Housing for the middle pole of a three-pole 415 V breaker, closed on its left by a flat cover; pole pitch 17.5 mm. Measure forward from the rail's face and up from its centre line. It hangs on a 35 x 7.5 mm rail, whose lower lip a separate catch takes, and fronts a 46 mm cut-out. Parts inside are 14.3 mm wide. Pins of 2 x 14 mm lie across it, 59.5 forward for the handle, and 44 forward, 12.5 down for the switch. Seven 2 mm rivets run through all three poles. A 2 mm trip rod passes the right wall, swinging from 5° to 39° forward of upright at 9 mm radius about the switch pin. M5 screws with 8.6 mm heads, 35 up and down, are driven from the front at 2.8 Nm. 25 mm² wires enter 18.65 forward, 5 x 1.5 mm comb pins 12.95. Handle shove 50 N; IP20; 6 kV; 200,000 a year.

I mould the housing in PA6-GF30 V0, which is stiff, insulates and resists flame. It is a tub 16 mm deep, open to the left, so 0.5° of draft shifts a wall by only 16 × tan 0.5° = 0.14 mm. Walls of 1.5 mm leave 14.5 mm for the 14.3 mm parts, and a 0.8 mm rim laps the cover's edge.

The pins press 2.5 mm deep into hexagonal holes, 1.96 mm across flats, whose flats crush before the hubs split. The trip rod gets an arc slot 2.6 mm wide.

Four side cores form the openings at front, top, bottom and rear. The screw shafts taper to about 7 mm, which traps the 8.6 mm heads 4.3 mm below the face. Wire mouths narrow to 7 mm and comb slots to 5.5 x 2 mm, to keep fingers out. The rail recess is 35.3 mm, with a fixed hook reaching 1.8 mm behind the upper lip. The nose is 45 mm high.

The part in build123d (millimetres):

```python
"""Case. x runs right from the pole's middle plane, y from the rail's face (forward is -y), z up from the rail's centre line."""

from functools import cache
from math import acos, atan2, cos, degrees, hypot, radians, sin, tan
from build123d import *

PITCH = 17.5
WALL = 1.5
SIDE = PITCH / 2
ROOM = SIDE - WALL  # half the width inside
DRAFT = 0.5
MAIN_CORNERS, TERMINAL_CORNERS = (WALL / 2, 0.55), (0.45, 0.4)  # inside radii: wall to wall, wall to floor; the vent and the cages leave no more
RIM = 0.8  # the case laps the cover's edge
TOP = 43
SHOULDER, FRONT, NOSE = -44, -60, 22.5  # DIN 43880: the nose, 45 high, begins 44 before the rail
BACK = 5.5
RAIL = 17.65  # EN 60715 rail 35 x 7.5: half the recess
LIP = 1.2  # slot for the rail's lip
HOOK = 15.7  # hook and catch reach in to here
LOW_RIB = ROOM - 1.5
HIGH_RIB = ROOM - 3
RIVETS = [(-40.3, 27.7), (-50, 15.5), (-55.8, 15.5), (-7, -7), (-6, -23.5), (-22, -27), (-40.3, -26.5)]
RIVET_D = 2
RIVET_SEAT = 0.7
RIVET_BOSS = 5.8
SPIGOT, SPIGOT_L = 3.8, 3.4  # lengthens the creepage path to a rivet
SNAPS, SNAP_W, SNAP_BARB, SNAP_TIP = (28, 37.5), 3.4, 1, 2.8  # hooks that hold the cover down behind the vent
PIN_D, PIN_L, PIN_END = 2, 14, 7.45
HUB, PIN_SEAT = 4, 4.95
WINDOW = (-5.1, 7.7, 0.1, 9.7)  # trip flag: x, z, x, z
PANE_Y, PANE_T, PANE_LEDGE = FRONT - 0.1, 1, 0.4
CLIP_W = 13
CLIP_Z = 39.8
REAR_CLIP = (9.4, 3)
REAR_CLIP_Y, REAR_CAP = -2.3, 0.6
CLIP_CATCH, REAR_CATCH = -39, 38.2  # faces of the case that the clips' barbs snap behind: y; z
AXLE = (-59.5, 0)
OFF_TILT, SWING = 40, 90
DRUM = 5.4
CHEEK = 7
TOGGLE_W = 9.6
NECK = 5
PIVOT = (-44, -12.5)
THROW = 24  # lever, open to closed
TRIP = 10  # latch, turned aside by striker and slipping link
COUPLER_R, COUPLER_ON = 9, 129
COUPLER_D = 2
FLAG_PIVOT = (-44.5, 0.8)
STUD_D, STUD_R = 1.4, 4  # studs that take the legs of a torsion spring
TORSION_WIRE = 0.3
TORSION_R = 2.4
TOGGLE_STUD = 150
CASE_STUD = 4.3  # along the toggle spring's long leg
OPENING_SEAT = (-1.3, -5.3)
OPENING_END = -36.5
MAGNET_Y = -31.5
CORE_TOP = 4
STROKE = 4
PLUNGER_L = 9.5
SCREW_Z = 35
HEAD_STOP = -39.7  # keeps the head beyond a finger's reach
TONGUE_Y, TONGUE_T, TONGUE_W = -14.6, 1.2, 7.4
TONGUE_END = 40.8
NOTCH = (2.9, 28.15, 30.4)  # from the middle, from, to: the terminal wall keys into it
COMB_JAW = 2.1
CAGE_W = 12
CAGE_BACK = TONGUE_T / 2 + COMB_JAW
BIMETAL_T = 1
BIMETAL_Z = 22.4
CARRIER_T = 0.8
CARRIER_W = 12
SHELF = BIMETAL_Z + BIMETAL_T + CARRIER_T / 2
ADJUSTER_Y, ADJUSTER_D, ADJUSTER_L = -7.6, 2, 8
ADJUSTER_Z = SHELF + CARRIER_T / 2 + ADJUSTER_L
PLUG_D = 2.3
PLUG_Z = TOP - 2
ROD_EAR, ROD_TRAVEL = 17.6, 4.5
ANVIL, ANVIL_D = (-22.55, -7.9), 4.2  # post that backs the fixed contact
CHEEK_PEG = (-13.5, -1.5)
CATCH_TRAVEL = 3.2
CATCH_POCKET = (1.2, -40.5, 4.3, -24.5)
CATCH_POST = -33.5
CATCH_SPRING_X = -1.5
CUT = Mode.SUBTRACT


def polar(r, angle, about=(0, 0)):
    return about[0] + r * cos(radians(angle)), about[1] + r * sin(radians(angle))


def turned(point, angle, to=(0, 0)):
    return polar(hypot(point[0], point[1]), degrees(atan2(point[1], point[0])) + angle, to)


def box(y0, z0, y1, z1, r=0):
    return [(y0, z0, r), (y1, z0, r), (y1, z1, r), (y0, z1, r)]


def flipped(points, way):
    return [(p[0], way * p[1], *p[2:]) for p in points]


def pad(points, start, end, draft=0, mode=Mode.ADD, plane=Plane.YZ):
    """Feature: an outline of corners (y, z) or (y, z, radius), extruded from start to end."""
    base = Plane(plane.offset(start).origin, z_dir=plane.z_dir * (end - start))
    with BuildSketch(plane.offset(start)) as sketch:
        Polygon(*[p[:2] for p in points], align=None)
        for u, v, r in (p for p in points if len(p) > 2 and p[2]):
            fillet(sketch.vertices().sort_by_distance((u, v, 0))[0], r)
    prism = extrude(sketch.sketch, abs(end - start), base.z_dir, mode=Mode.PRIVATE).solid()
    add(prism.draft(prism.faces().filter_by(base, reverse=True), base, draft) if draft else prism, mode=mode)


def boss(at, d, start, end, draft=0, mode=Mode.ADD, plane=Plane.YZ):
    """Feature: a round boss or hole."""
    high, base = abs(end - start), (Align.CENTER, Align.CENTER, Align.MIN)
    with Locations(Plane(plane.from_local_coords((*at, start)), z_dir=plane.z_dir * (end - start))):
        if draft:
            Cone(d / 2, d / 2 - high * tan(radians(draft)), high, align=base, mode=mode)
        else:
            Cylinder(d / 2, high, align=base, mode=mode)


def press_seat(at, d, start, end):
    """Feature: a hexagonal hole whose flats crush under a round pin, so that the hub doesn't split."""
    pad([polar((d - 0.04) / 2 / cos(radians(30)), angle, at) for angle in range(0, 360, 60)], start, end, mode=CUT)


OPENING_FROM = turned(OPENING_SEAT, -THROW, PIVOT)
LEG_LEAD = degrees(acos((TORSION_R + TORSION_WIRE / 2 + STUD_D / 2) / STUD_R))
PLUNGER_Z = CORE_TOP + STROKE


def face(inset):
    """Top, front and bottom of a pole."""
    top, shoulder, nose, front = TOP - inset, SHOULDER + inset, NOSE - inset, FRONT + inset
    return [(0, top), (shoulder, top, 2.5 - inset), (shoulder, nose), (front, nose, 1.3 - inset), (front, -CHEEK), (front + 0.5, -15.5), (front + 2, -nose, 1.1 - inset),
            (shoulder, -nose), (shoulder, -top, 1.1 - inset), (-2.5, -top)]


FOOT_OF_CASE = [(BACK, -29), (LIP, -25.5), (LIP, -RAIL), (0, -RAIL), (0, RAIL), (LIP, RAIL), (LIP, HOOK + 0.4), (2.4, HOOK), (BACK, 20.5), (BACK, 41), (0, 41)]
CASE_OUTLINE = [*face(0)[:-1], (BACK, -TOP), *FOOT_OF_CASE]
MAIN_ROOM = [
    (-58.5, 21), (-42.5, 21), (-42.5, 28.3), (-5.5, 28.3),  # nose and bimetal room
    (-5.5, 32), (-2.12, 32), (-2.12, 35.08, 1.6), (-5.5, 35.08),  # ledge that the bimetal's carrier hangs on
    (-5.5, 41.5), (-2.5, 41.5), (-2.5, REAR_CATCH), (-0.7, REAR_CATCH), (-0.7, 30.5), (-1.08, 30), (-1.08, 28.5), (-0.7, 28), (-0.7, 24.8),  # the rear clip's catch; the carrier's back rest
    (-3.9, 22), (-12, 22), (-24.8, 20.6), (-24.8, 16.2), (-23.7, 16.2), (-23.7, 19.5), (-12, 20.8), (-3.4, 20.8),  # hood over the arc chute, down to the horn
    (0.5, 24.2), (0.5, 32.1), (1.6, 32.1), (1.6, 33.4), (0.5, 33.4), (0.5, 42), (3, 42), (3, 35.2), (4.2, 34.4), (4.2, 31.1), (3, 30.3), (3, 25.7), (4, 24.9), (4, 21), (2.8, 19.15),  # baffled vent to the top
    (-1.5, 19.15), (-1.5, -41.5), (-4.4, -41.5), (-4.4, -39.5), (-8.2, -39.5), (-8.2, -28.3), (-42.5, -28.3), (-42.5, -21), (-56.8, -21), (-58, -15.3), (-58.5, -CHEEK)]
TERMINAL_ROOM = [(HEAD_STOP, 30.5), (-37, 30.5), (-36.5, 30.25), (-9.7, 30.25), (-9.7, 39.75), (-36.7, 39.75), (-36.7, 41.9), (CLIP_CATCH, 41.9), (CLIP_CATCH, 41.2), (-42.5, 41.2), (-42.5, 39.7), (HEAD_STOP, 39.7)]
LATCH_BAY = box(0, -45, 7, -RAIL + 0.5)
RIBS = [(box(-3.55, 2, -2, 17.6), LOW_RIB),  # behind the arc chute
        (box(-24.65, 2, -23.65, 16), LOW_RIB),  # before it
        (box(-23.3, 17.6, -4.8, 18.6), LOW_RIB),  # over it
        (box(0.6, 39.5, 2.9, 40.8), LOW_RIB),  # narrows the vent's mouth away from the next pole's
        (box(-38.1, -2.3, -36.4, 12.9, 0.7), LOW_RIB),  # inside the yoke
        (box(-41.1, -2, -39.5, ROD_EAR - ROD_TRAVEL), LOW_RIB),  # before the yoke; guides and stops the release rod, which hangs on the bimetal
        (box(-42.3, 3, -41.1, 16), HIGH_RIB),  # before the release rod
        (box(-2.8, 26.5, -1.2, 30.5), CARRIER_W / 2 + 0.05),  # beside the bimetal's carrier
        *[(box(-35, z - 0.5, -9.75, z + 0.5), CAGE_W / 2 + 0.15) for z in (-38, -32, 32, 38)]]  # cage rails


def inner_face(side):
    """Features that floor (1) and cover (-1) share."""
    for outline, reach in RIBS:
        pad(outline, side * ROOM, side * reach)
    for at in AXLE, PIVOT, FLAG_PIVOT:
        boss(at, HUB, side * ROOM, side * PIN_SEAT)
        if side > 0:
            press_seat(at, PIN_D, PIN_SEAT, PIN_END)
        else:  # with room for the longest pin
            boss(at, PIN_D + 0.05, -PIN_SEAT, PIN_END - PIN_L - 0.6, mode=CUT)
        boss(at, PIN_D + 0.8, side * PIN_SEAT, side * (PIN_SEAT + 0.6), 40, CUT)
    boss(CHEEK_PEG, 2.4, side * ROOM, side * (HIGH_RIB + 0.2))
    for at in RIVETS:
        boss(at, RIVET_D + 0.15, -SIDE, SIDE, mode=CUT)
        boss(at, 4.8, side * SIDE, side * (SIDE - RIVET_SEAT), mode=CUT)


def coupler_slot(about, first, last, width, start, end, mode=CUT):
    """Feature: an arc of the path of the coupler (the trip rod), in degrees from where it stands when on"""
    with BuildSketch(Plane.YZ.offset(start)) as sketch:
        with BuildLine():
            arc = CenterArc(about, COUPLER_R, COUPLER_ON + first, last - first)
        SlotArc(arc, width)
    extrude(sketch.sketch, end - start, (1, 0, 0), mode=mode)


@cache
def case_body():
    with BuildPart() as body:
        boss(AXLE, 2 * CHEEK, -TOGGLE_W / 2 - 0.2, SIDE, DRAFT)
        chamfer(body.edges().sort_by(Axis.X)[-1], 0.5)
        pad(CASE_OUTLINE, -ROOM, SIDE, DRAFT)
    return body.part


def room(outline, corner, floor):
    """A hollow of the case, rounded where its walls meet each other and the floor."""
    with BuildPart() as hollow:
        pad(outline, -ROOM, ROOM, DRAFT)
        fillet([edge for edge in hollow.edges().filter_by_position(Axis.X, -1, 1) if not edge.is_interior], corner)
        fillet(hollow.faces().sort_by(Axis.X)[-1].edges(), floor)
    return hollow.part


@cache
def case_rooms():
    with BuildPart() as rooms:
        add([room(MAIN_ROOM, *MAIN_CORNERS), *[room(flipped(TERMINAL_ROOM, way), *TERMINAL_CORNERS) for way in (1, -1)]])
        pad(LATCH_BAY, -ROOM, ROOM, DRAFT)
    return rooms.part


@cache
def top_openings(way, clips):
    """Mouths of one twin terminal: a comb pin 4 or 5 x 1.5 x 12 behind the tongue, a 25 mm2 wire before it."""
    plane = Plane.XY.offset(way * TOP)
    with BuildPart() as mouths:
        for half, deep in ([(2.9, TONGUE_Y + 0.5), (4.3, -12.7), (4.3, -5.9, 0.5)], TOP - PLUG_Z), ([(4.3, -24.5, 3.5), (4.3, -17.4, 1.5), (2, TONGUE_Y - 0.4)], 1.2):
            pad(half + [(-p[0], *p[1:]) for p in half[::-1]], way, -way * deep, 2, plane=plane)
        # Their throats keep a finger out
        pad(box(-2.75, TONGUE_Y + 0.65, 2.75, TONGUE_Y + CAGE_BACK), 0, -way * 3.5, plane=plane)
        boss((0, TONGUE_Y - 4.05), 7, 0, -way * 3.5, plane=plane)
        pad(box(-2.2, -30.5, 2.2, -23, 1), way, -way * 1, plane=plane)
        pad(box(-ROOM, -35.4, SIDE, -34.4), way, -way * 0.5, plane=plane)
        if way > 0:  # the calibration screw's shaft, plugged after setting
            boss((0, ADJUSTER_Y), PLUG_D, PLUG_Z + 0.1, ADJUSTER_Z + 0.3, DRAFT, plane=Plane.XY)
            boss((0, ADJUSTER_Y), ADJUSTER_D - 0.3, TOP, 28, plane=Plane.XY)
        if clips and way > 0:
            x, y = REAR_CLIP[0] / 2 + 0.05, REAR_CLIP[1] / 2 + 0.05
            pad(box(-x, REAR_CLIP_Y - y, x, REAR_CLIP_Y + y), 1, -REAR_CAP, plane=plane)
            pad(box(-2.6, REAR_CLIP_Y - y, 2.6, REAR_CLIP_Y - 0.3), 1, -2.5, plane=plane)
    return mouths.part


@cache
def front_openings(clips):
    with BuildPart() as holes:
        for way in 1, -1:
            boss((0, way * SCREW_Z), 8.3, -SHOULDER + 1, -HEAD_STOP - 0.5, 7, plane=Plane.XZ)
            if clips:
                seat = [(-45, CLIP_Z), (-43.3, CLIP_Z), (-43.3, 42.1), (-41.2, 42.1), (-41.2, 44), (-45, 44)]
                pad(flipped(seat, way), -CLIP_W / 2 - 0.1, CLIP_W / 2 + 0.1)
                pad(flipped(box(-44, CLIP_Z, -42, 41.1), way), -2.6, 2.6)
        if not clips:
            pad(box(*WINDOW), -FRONT, -FRONT - 2, plane=Plane.XZ)
            pad(pane(0.05), -FRONT + 1, -PANE_Y - PANE_T, plane=Plane.XZ)
    return holes.part


@cache
def rear_openings():
    with BuildPart() as seats:  # for the cover's hooks
        for z in SNAPS:
            pad([(-ROOM, 4.45), (SNAP_BARB - 0.05, 4.45), (SNAP_BARB - 0.05, 3.95), (SNAP_TIP + 0.2, 3.95), (SNAP_TIP + 0.2, BACK + 1), (-ROOM, BACK + 1)],
                z - SNAP_W / 2 - 0.1, z + SNAP_W / 2 + 0.1, plane=Plane.XY)
    return seats.part


@cache
def plain_case():
    with BuildPart() as case:
        add(case_body())
        add(case_rooms(), mode=CUT)
        pad(face(0) + face(RIM)[::-1], -ROOM, -SIDE)
        # Handle window: its edges stop the toggle
        cheek = TOGGLE_W / 2 + 0.2
        boss(AXLE, 2 * DRUM + 0.6, -ROOM, cheek, DRAFT, CUT)
        boss(AXLE, 9.6, cheek, ROOM, mode=CUT)
        edge = [(0, NECK / 2 + 0.02), (-16, NECK / 2 + 0.02)]
        pad([turned(p, OFF_TILT - SWING, AXLE) for p in edge] + [turned(p, OFF_TILT, AXLE) for p in flipped(edge, -1)[::-1]], -ROOM, cheek, mode=CUT)
        pad(box(-68, -CHEEK - 0.05, AXLE[0] + 0.05, CHEEK + 0.05), -ROOM, -cheek, mode=CUT)
        pad(box(-68, -CHEEK - 0.05, -53, CHEEK + 0.05), -SIDE, -ROOM, mode=CUT)
        boss(polar(6, 180, AXLE), 1, cheek, SIDE, mode=CUT)  # for a sealing wire
        for way in 1, -1:  # each tongue is held in a slot and, at its end, in a groove
            pad(flipped(box(TONGUE_Y - 0.76, 27, TONGUE_Y + 0.76, 31), way), -ROOM, NOTCH[0] + 0.1, DRAFT, CUT)
            pad(flipped(box(TONGUE_Y - 0.76, 39, TONGUE_Y + 0.76, TONGUE_END + 0.15), way), -ROOM, TONGUE_W / 2 + 0.15, DRAFT, CUT)
        y, z = RIVETS[1]
        pad(box(FRONT + 1, z - 2.5, y, z + 2.5), ROOM, -ROOM, DRAFT)  # ties the two nose bosses to the front
        for at in RIVETS:
            boss(at, RIVET_BOSS, ROOM, -ROOM, DRAFT)
            boss(at, SPIGOT + 0.1, -ROOM, -ROOM + SPIGOT_L + 0.1, mode=CUT)
            boss(at, RIVET_D + 0.45, -ROOM, SIDE, DRAFT, CUT)
        for lump in box(-42.7, 31.5, -41, 38.5), box(-42.7, -38.5, -41, -31.5), box(-8.4, 30, -6.8, 39.5):  # cored out beside the screws' shafts
            pad(lump, SIDE, 5.2, DRAFT, CUT)
            pad(lump, -ROOM, -5.2, DRAFT, CUT)
        # Stops and spring seats
        boss(turned((TORSION_R + TORSION_WIRE / 2 + STUD_D / 2, CASE_STUD), TOGGLE_STUD + 180 - LEG_LEAD, AXLE), STUD_D + 0.1, ROOM, cheek + 0.5, 10)  # its taper lifts the toggle spring's leg off its parking stud
        pad([turned(p, -THROW / 2, OPENING_FROM) for p in box(-4, -1.7, -1.5, 1)], ROOM, HIGH_RIB)
        boss(ANVIL, ANVIL_D, ROOM, -ROOM + 0.1, DRAFT)
        y, z = OPENING_END, OPENING_FROM[1]
        pad([(y - 2, z + 1.8), (y, z + 1.8), (y, z - 1.8), (y - 2, z - 1.8), (y - 2, z - 2.9), (y + 1.3, z - 2.9), (y + 1.3, z + 2.9), (y - 2, z + 2.9)], ROOM, HIGH_RIB)
        pad(box(MAGNET_Y - 2.5, PLUNGER_Z + PLUNGER_L - 0.03, MAGNET_Y + 2.5, PLUNGER_Z + PLUNGER_L + 1.5), ROOM, 0, DRAFT)
        pad(box(-2.5, 2, -1, 17.6), ROOM, LOW_RIB)
        # The rail latch's post: its bevelled tip slips under the spring and loads it
        y0, z0, y1, z1 = CATCH_POCKET
        pad(box(y0 + 0.1, z0, y1 - 0.1, z1 - CATCH_TRAVEL), ROOM, CATCH_SPRING_X + 1.6, DRAFT)
        pad(box(y0 + 0.1, z0, y1 - 0.1, CATCH_POST), ROOM, -6, DRAFT)
        pad([(-2.7, CATCH_POST), (-6.2, CATCH_POST), (-6.2, CATCH_POST - 3.5)], -y0, -y1, mode=CUT, plane=Plane.XZ)
        inner_face(1)
        add(rear_openings(), mode=CUT)
    return case.part


def pane(play=0):
    x0, z0, x1, z1 = WINDOW
    lap = PANE_LEDGE + play
    return box(x0 - lap, z0 - lap, x1 + lap, z1 + lap)


clips = True
coupled = True

with BuildPart() as case:
    add(plain_case())
    add([front_openings(clips), top_openings(1, clips), top_openings(-1, clips)], mode=CUT)
    if coupled:
        coupler_slot(PIVOT, -THROW - TRIP, 2, COUPLER_D + 0.6, ROOM, SIDE)

result = case.part
```
